A quadcopter's two landing legs need tying together across the body. Two of these ribs do it, one behind the other, so we want 400 a year.

Take x from the body's middle and height from the floor plate. The side plates' inner faces are at x = ±49. Leg screws, M3, come through them at heights of 9 and 23 mm and enter the rib by 7 mm. The floor is screwed on from below and an equipment tray from above, its underside at 30 mm. Both have M3 holes at x = ±36.5, and their screws enter by 6 mm.

In a hard landing each leg brings 8.3 N m, shared by the two ribs. Cables cross the rib at x = 7 to 29, heights 7 to 17 mm. Keep it light.

Each rib sees half of a leg's moment, about 4.2 N m, from either end. With the legs loaded alike this bends it evenly, so two chords at top and bottom are enough. They are 4 mm high, 6 mm thick and 26 mm apart between centres: 4,200 / 26 = 160 N in each, or 7 MPa.

The screws, not the stress, set the thickness. M3 threads in all four edges need about 6 mm of metal round them, so I mill the rib from 6 mm 6061-T6 plate, 98 x 30 mm. The end threads are 8 mm deep and the upper and lower ones 7.5, a little more than the screws enter.

Two windows, 29 x 22 mm, save weight and pass the cables. A slot runs on from each toward the end, at a height between the two leg screws. A 4 mm post stays in the middle.

The part in CadQuery (millimetres):

```python
"""Leg rib. Ties the two leg sockets together and carries the tray. Lies flat: x from the body's middle, y up from the floor plate."""

import cadquery as cq

PITCH = {2: 0.4, 2.5: 0.45, 3: 0.5, 4: 0.7, 12: 0.75}
MID_Z = 297
FRAME_X = 49
FRAME_H = 86
FLOOR_Z = MID_Z - FRAME_H / 2
BULK_T = 6
RIB_H, RIB_TOP_X, RIB_SIDE_TAP, RIB_END_TAP = 30, 36.5, 8, 7.5
LEG_HOLES_Z = (263, 277)


def tapped(body, plane, points, d, depth):
    """Blind threads, drilled three pitches deeper."""
    face = cq.Workplane(plane)
    body = body.copyWorkplane(face).pushPoints(points).hole(d, depth)
    return body.copyWorkplane(face).pushPoints(points).hole(d - PITCH[d], depth + 3 * PITCH[d])


middle = (0, RIB_H / 2, 0)
windows = (
    cq.Workplane("XY", origin=middle)
    .rarray(33, 1, 2, 1)
    .rect(29, RIB_H - 8)
    .extrude(BULK_T)
    .edges("|Z")
    .fillet(5)
)
rib = (
    cq.Workplane("XY", origin=middle)
    .rect(2 * FRAME_X, RIB_H)
    .extrude(BULK_T)
    .cut(windows)
    .rarray(60, 1, 2, 1)
    .slot2D(16, 9)
    .cutThruAll()
)

for s in (1, -1):
    side = cq.Plane(origin=(s * FRAME_X, 0, BULK_T / 2), xDir=(0, 1, 0), normal=(s, 0, 0))
    end = cq.Plane(origin=(0, (1 + s) * RIB_H / 2, BULK_T / 2), xDir=(1, 0, 0), normal=(0, s, 0))
    rib = tapped(rib, side, [(z - FLOOR_Z, 0) for z in LEG_HOLES_Z], 3, RIB_SIDE_TAP)
    rib = tapped(rib, end, [(x, 0) for x in (RIB_TOP_X, -RIB_TOP_X)], 3, RIB_END_TAP)

result = rib
```
